3,360,000 of these a year, 56 in each toy car, close the ends of the small rollers in its wheels. Distances run along the roller's axis from its middle, in mm.
- A fixed spring-steel pin, 2 × 35 with 0.2 chamfers, carries the roller and ends at 17.5, give or take its cutting tolerance. The cap must stay on it while the wheel is put together.
- The roller's plastic core turns on the pin and ends at 13.9. It should have 0.4 of end play in all, whatever the pin's length.
- The wheel holds the cap in a rounded pocket of 3.6 radius, centred at 17.1 and closed at 19.7. The pocket opens at 45 degrees to the roller's axis.
- In a landing the cap passes up to 70 N from pin to pocket.

Because the pocket opens at 45 degrees, the cap has to slip in askew, and a ball does that. I take a radius of 3.5 mm, 0.1 less than the pocket, and cut it flat at 14.1, where it faces the core, and at 19.6.

The bore is 1.97 mm, a light press on the 2 mm pin. It goes down to 18.0, half a millimetre past the pin's end. A pin that slides against one cap's floor still has a millimetre free in the other, so it never holds the caps apart. The two caps are pressed on until they measure 39.2 over their ends, and that alone sets the end play: 0.2 on each side.

Acetal moulds accurately and lets the core rub on it without grease. With the pin against the other cap's floor, and less the bore's lead-in and the pin's chamfer, 2.4 mm of pin bear. There 70 N press with about 15 MPa, a quarter of what acetal yields at. The mould parts at the widest circle, and a dimple 0.5 mm deep in the outer end hides the gate's stub from the pocket's floor.

The part in CadQuery (millimetres):

```python
"""Roller cap. The origin is the ball's centre, 17.1 from the roller's middle; z points outward along the roller."""

import math
import cadquery as cq

ROLLER_PIN_D = 2
CAP_R, CAP_AT, CAP_FROM, CAP_TO = 3.5, 17.1, 14.1, 19.6  # along the roller, from its middle
CAP_DIMPLE = 0.5  # sinks the gate's vestige
CAP_FLOOR = 18  # of its bore, clear of the longest pin: the press closes both caps to a stop at their ends
PIN_GRIP = 0.03


def tan(degrees):
    return math.tan(math.radians(degrees))


mouth, bore = CAP_FROM - CAP_AT, (ROLLER_PIN_D - PIN_GRIP) / 2  # pressed on the pin
floor, end = CAP_FLOOR - CAP_AT, CAP_TO - CAP_AT

cap = (
    cq.Workplane("XZ")
    .moveTo(0, floor)
    .lineTo(bore, floor)
    .lineTo(bore, mouth + 0.3)
    .lineTo(bore + 0.3, mouth)
    .lineTo(math.sqrt(CAP_R**2 - mouth**2), mouth)
    .threePointArc((CAP_R, 0), (math.sqrt(CAP_R**2 - end**2), end))
    .lineTo(2.2 / 2, end)
    .lineTo(2.2 / 2 - CAP_DIMPLE * tan(25), end - CAP_DIMPLE)
    .lineTo(0, end - CAP_DIMPLE)
    .close()
    .revolve(360, (0, 0), (0, 1))
)

result = cap
```
